The tilting head of a drone's gimbal houses a two-lens camera module that gives off 1 W. From the head's centre (x along the tilt axis to the left, y aft, z up), a fork leaves 24.2 mm between its arms and a 12.3 mm radius behind; an 11.4 mm motor rotor bears at x = 8.7 with two M1.6 screws 6.2 mm apart, and a 9 × 4 mm bearing goes in the right end, with wires through its middle. The module is 16 × 8 × 5.1 mm (only 11 mm wide behind its first 1.4 mm, with a plug on its back), its front at y = −8.1 behind a separate face with a 19.8 × 13.2 mm rim, its base at z = −4 with two M1.6 threads at x = ±2.8, y = −5.3, and a lug on the left arm reaches in to x = 10.4 at about 11 mm radius to end the tilt near 60° up and 100° down. The head should balance on its axis in air of up to 40 °C; 5,000 a year.

The module needs somewhere to put 1 W, and motor and bearing need one axis. Aluminium does the first and turning the second: a 6061-T6 barrel, 23 mm long and 23 mm in diameter, with a seat bored in each end. Anodising follows, but seats and camera floor stay bare for fit and heat flow.

With about 2,800 mm² of surface at some 14 W/m²K, 1 W warms it by roughly 25 K in still air.

The room is milled in steps from the flat front. The first takes the face's rim, the next the module's wide front, and the deepest leaves space for plug and wires. The module is screwed down on the floor through 3.5 mm of metal. The motor's screws hold through a 1.3 mm wall, and the driver reaches them through the open bearing seat.

Two slots under the barrel, 17 × 3 mm and 5.5 mm deep, add cooling surface and remove metal to balance the head. An arc groove 1.5 mm deep in the left end guides the fork's lug and stops it.

CAD program (build123d, mm):

```python
"""Camera shell. It is the camera's heat sink: 1 W warms both by about 25 K in still air. The tilt motor's two screws are driven through the bearing's seat."""

import math
from build123d import *

UP = (Align.CENTER, Align.CENTER, Align.MIN)
DOWN = (Align.CENTER, Align.CENTER, Align.MAX)
SIDES = (-1, 1)
TILT_UP = 60
TILT_DOWN = 100
HEAD_D, HEAD_W, HEAD_CHAMFER, HEAD_WALL, FACE_Y, FACE_T = 23, 23, 1.1, 1.3, -9.3, 1.2
FACE_RIM = (19.8, 13.2)
YOKE_OUT = 15.2
SERVO_BELL_D = 11.4
SERVO_H = 6.5
SERVO_TOP_PITCH = 6.2
ROTOR_SEAT_D = SERVO_BELL_D + 0.04
LEAD_IN = 0.3
PIVOT_BEARING = (4, 5.8, 5.85, 9, 4)  # 684
PIVOT_SEAT_D = PIVOT_BEARING[3] - 0.01
CAMERA_SIZE = (16, 8, 5.1)
CAMERA_SCREW = (2.8, -5.3)
CAMERA_PAD = 3.5
CAMERA_FRONT = 1.4
ROOM_LEFT, ROOM_RIGHT, ROOM_FLOOR, ROOM_ROOF = YOKE_OUT - SERVO_H - HEAD_WALL, -6.9, -CAMERA_SIZE[1] / 2, FACE_RIM[1] / 2 + 0.2
HEAD_ROOMS = [(-FACE_RIM[0] / 2 - 0.2, FACE_RIM[0] / 2 + 0.2, -ROOM_ROOF, 1.6, 0.7), (-CAMERA_SIZE[0] / 2 - 0.2, CAMERA_SIZE[0] / 2 + 0.2, ROOM_FLOOR, 1.6, CAMERA_FRONT + 0.2),
              (ROOM_RIGHT, ROOM_LEFT, ROOM_FLOOR, 1.6, 5.3), (ROOM_RIGHT, ROOM_LEFT, ROOM_FLOOR, 2.6, 15.9)]  # from x, to x, floor, corner radius, depth
HEAD_GROOVES, GROOVE_SIZE, GROOVE_DEPTH = (0.5, 5), (17, 3), 5.5  # y; length, width: under the head, they shed heat and balance it
SHOULDER_D, SHOULDER_DEPTH = 8.4, 7.2  # the bore behind the bearing's seat
TILT_GROOVE = (11, 5, 1.5)


def outline(corners):
    """A face inside corners (x, y, radius), each rounded with its radius."""
    edges, ends = [], []
    for k, (x, y, r) in enumerate(corners):
        here = Vector(x, y)
        a, b = [(Vector(*corners[i % len(corners)][:2]) - here).normalized() for i in (k - 1, k + 1)]
        half = math.radians(a.get_angle(b)) / 2
        if r == 0 or half > 1.565:
            ends.append((here, here))
            continue
        ends.append((here + a * (r / math.tan(half)), here + b * (r / math.tan(half))))
        edges.append(Edge.make_three_point_arc(ends[-1][0], here + (a + b).normalized() * (r / math.sin(half) - r), ends[-1][1]))
    edges += [Edge.make_line(ends[k - 1][1], ends[k][0]) for k in range(len(ends))]
    face = Face(Wire(edges))
    return face if face.normal_at().Z > 0 else -face


def pair(x, y):
    return [(s * x, y) for s in SIDES]


def tilt_groove():
    """The way of the yoke's lug round the head's left end, in y and z."""
    radius, width, depth = TILT_GROOVE
    with BuildSketch(mode=Mode.PRIVATE) as groove:
        SlotArc(Edge.make_circle(radius, start_angle=-TILT_DOWN, end_angle=TILT_UP), width)
    return groove.sketch


def head_barrel():
    r, half, cut = HEAD_D / 2, HEAD_W / 2, HEAD_CHAMFER
    return outline([(-half, 0, 0), (half, 0, 0), (half, r - cut, 0), (half - cut, r, 0), (cut - half, r, 0), (-half, r - cut, 0)])


def head_room(x0, x1, floor, corner):
    """A step of the head's room, in x and z."""
    return outline([(x, z, corner) for x, z in ((x0, floor), (x1, floor), (x1, ROOM_ROOF), (x0, ROOM_ROOF))])


half, floor, front = HEAD_W / 2, YOKE_OUT - SERVO_H, Plane.XZ.offset(-FACE_Y - FACE_T)
with BuildPart() as part:
    revolve(head_barrel(), Axis.X)
    split(bisect_by=front, keep=Keep.BOTTOM)
    for *step, depth in HEAD_ROOMS:
        extrude(front * head_room(*step), -depth, mode=Mode.SUBTRACT)
    for x, way, d, depth in ((-half, 1, PIVOT_SEAT_D, PIVOT_BEARING[4]), (half, -1, ROTOR_SEAT_D, half - floor)):
        with Locations(Plane((x, 0, 0), z_dir=(way, 0, 0))):
            Cylinder(d / 2, depth, align=UP, mode=Mode.SUBTRACT)
            Cone(d / 2 + LEAD_IN, d / 2 - LEAD_IN, 2 * LEAD_IN, align=UP, mode=Mode.SUBTRACT)
    with Locations(Plane.YZ.offset(-half)):
        Cylinder(SHOULDER_D / 2, SHOULDER_DEPTH, align=UP, mode=Mode.SUBTRACT)
    with Locations(Plane.YZ.offset(floor)), Locations(pair(SERVO_TOP_PITCH / 2, 0)):
        Cylinder(0.9, HEAD_WALL + 0.1, align=DOWN, mode=Mode.SUBTRACT)
    with Locations(Plane((0, CAMERA_SCREW[1], -HEAD_D / 2), z_dir=(0, 0, -1), x_dir=(1, 0, 0))), Locations(pair(CAMERA_SCREW[0], 0)):
        CounterBoreHole(0.9, 1.6, HEAD_D / 2 + ROOM_FLOOR - CAMERA_PAD, HEAD_D / 2 + ROOM_FLOOR)
    with BuildSketch(Plane.XY.offset(-HEAD_D / 2)), Locations([(0, y) for y in HEAD_GROOVES]):
        SlotOverall(*GROOVE_SIZE)
    extrude(amount=GROOVE_DEPTH, mode=Mode.SUBTRACT)
    extrude(Plane.YZ.offset(half) * tilt_groove(), TILT_GROOVE[2], dir=(-1, 0, 0), mode=Mode.SUBTRACT)

result = part.part
```
